Each sliding stage of a telescopic boom is moved by a cylinder beside it. Two of these pieces, one on each side of the rod's eye, link the eye's pin to the stage's end plate.

- Pin: 30 mm, hardened and ground, its centre 30 mm from the end plate's face, to which this piece is joined for good.
- Rod eye: 40 mm wide, 56 mm high.
- The pair is pushed with up to 72 kN toward the end plate and pulled with up to 51 kN away from it.
- The stage settles on its slide pads and bends under load. It must be free to move 5 mm either way across the rod without loading the rod sideways.
- The end plates are of 450 HB steel on two stages and of S355 on the third.
- Outdoors, greased; 150 a year.

A round hole would make the cylinder rod carry the stage as soon as the pads wear. I use a slot 30.3 mm wide that lets the pin move 5 mm either way across the rod, and holds it closely along the rod.

The push goes straight into the foot, but the round pin meets the slot's flat side along a line. On a 10 mm plate that is 36,000 / 10 = 3,600 N/mm, and by Hertz sqrt(3,600 x 115,400 / (pi x 15)) = 2,970 MPa in the middle of a strip 1.5 mm wide. 450 HB plate yields a little there and takes a dent of some hundredths of a millimetre, in which the pin beds; S355 would be dented several times as deep. The pull asks for strong plate too. Half of 51 kN hangs on the lug's nose, 14.8 mm deep, which the slot turns into a short beam 40 mm long. Even with firmly held ends it sees 25,500 x 40.3 / 8 / 367 = 350 MPa, and more if they give. S355 would be at its yield, so I take 450 HB plate, the same as most of the end plates.

The lug is 66 mm wide, which leaves 12.8 mm beside the slot, or about 100 MPa in tension. Laser cutting makes slot and outline in one go. The flat foot is preheated for welding.

The model, in FreeCAD:

```python
"""Boom lug."""

import FreeCAD as App
import Part
from FreeCAD import Vector

PIN = 30
SMALL = {"eye_r": 28, "neck": 30}
LUG_T = 10
LUG_FLOAT = 5


def make_boom_lug():
    """Slotted, so that the rod only pushes and pulls, and the pads carry the stage."""
    r, half = SMALL["eye_r"] + 2, SMALL["eye_r"] + LUG_FLOAT
    lug = Part.makeBox(r + SMALL["neck"], 2 * half, LUG_T, Vector(-r, -half, 0))
    corners = [
        e for e in lug.Edges
        if abs(e.CenterOfMass.x + r) < 1e-4 and abs(e.CenterOfMass.z - LUG_T / 2) < 1e-4
    ]
    lug = lug.makeFillet(r, corners)

    slot_r = (PIN + 0.3) / 2
    a = Vector(slot_r, -LUG_FLOAT, 0)
    b = Vector(slot_r, LUG_FLOAT, 0)
    c = Vector(-slot_r, LUG_FLOAT, 0)
    d = Vector(-slot_r, -LUG_FLOAT, 0)
    slot = Part.Wire([
        Part.LineSegment(a, b).toShape(),
        Part.Arc(b, Vector(0, LUG_FLOAT + slot_r, 0), c).toShape(),
        Part.LineSegment(c, d).toShape(),
        Part.Arc(d, Vector(0, -LUG_FLOAT - slot_r, 0), a).toShape(),
    ])
    return lug.cut(Part.Face(slot).extrude(Vector(0, 0, LUG_T)))


result = make_boom_lug()
Part.show(result)
```
